Ten push switches and a display sit behind the sloping front panel of a laboratory instrument. This part covers them, shows where to press, and keeps splashed acid and alkali out. Datum: the middle of the panel's lower edge, u across and v up the slope, in mm.

It is bonded into a recess 153 wide that runs from v 10.8 to 130.2. Switches stand at (±39, 47), (±60, 47), (60, 27), (0, 37), and 15.5 to each side of, above and below the last. Their tops are 0.6 above the recess's floor; each needs 1.6 N and 0.25 of travel. The panel has 19 x 15 openings round the first five, and one round cluster of openings, 47 across, for the others. The display shows 70 x 53, centred at v 96; a clear pane will be bonded behind. 2,000 a year are needed.

The cover must flex 0.25 mm at ten places and stay closed everywhere else. PET film 0.28 mm thick does this, and withstands splashes that are wiped off.

The keys are pressure-formed 0.6 mm high, so each lies on its switch without a gap or preload. Their walls lean 50°, which leaves about 0.28 x sin 50° = 0.21 mm of film on the slope.

Five keys are 18 x 10 mm. In their 19 x 15 mm openings, 2.5 mm of flat film stays free above and below to bend. The other five form a 15 mm round key inside four arc-shaped ones, which are 2.5 mm apart.

After forming, the outline of 152.4 x 119 mm and the 70 x 53 mm display opening are routed. The outline leaves 0.2 mm above and below in the recess.

CAD program (CadQuery, mm):

```python
"""Key foil."""

import cadquery as cq

PANEL_W = 153
FOIL_T, FOIL_V, EMBOSS = 0.28, (11, 130), 0.6  # each key lies on its switch, and closes it with about 3 N
SCREEN = (70, 53)
SCREEN_V = 96
KEY_SIZE, KEY_ROWS, KEY_COLUMNS = (18, 10), (47, 27), (39, 60)
CURSOR_V, CURSOR_R, OK_R, KEY_GAP = 37, (10.5, 20.5), 7.5, 2.5
OBLONG_KEYS = [(s * u, KEY_ROWS[0]) for s in (-1, 1) for u in KEY_COLUMNS] + [(KEY_COLUMNS[1], KEY_ROWS[1])]


def key_pads(z):
    """The ten embossed keys, standing on height z."""
    keys = (
        cq.Sketch()
        .push([cq.Location(cq.Vector(0, CURSOR_V, 0), cq.Vector(0, 0, 1), 45)])
        .circle(CURSOR_R[1])
        .circle(CURSOR_R[0], mode="s")
        .rect(3 * CURSOR_R[1], KEY_GAP, mode="s")
        .rect(KEY_GAP, 3 * CURSOR_R[1], mode="s")
        .reset()
        .push(OBLONG_KEYS)
        .rect(*KEY_SIZE)
        .reset()
        .vertices()
        .fillet(1.5)
        .reset()
        .push([(0, CURSOR_V)])
        .circle(OK_R)
        .reset()
    )
    return cq.Workplane("XY", origin=(0, 0, z)).placeSketch(keys).extrude(EMBOSS, taper=50)


def foil_blank():
    blank = (
        cq.Workplane("XY", origin=(0, sum(FOIL_V) / 2, 0))
        .rect(PANEL_W - 0.6, FOIL_V[1] - FOIL_V[0])
        .extrude(FOIL_T)
        .edges("|Z")
        .fillet(1)
    )
    # the clear window is a pane of its own, bonded behind this opening
    opening = (
        cq.Workplane("XY", origin=(0, SCREEN_V, 0))
        .rect(*SCREEN)
        .extrude(FOIL_T)
        .edges("|Z")
        .fillet(1.2)
    )
    return blank.cut(opening)


result = foil_blank().union(key_pads(FOIL_T)).cut(key_pads(0))
```
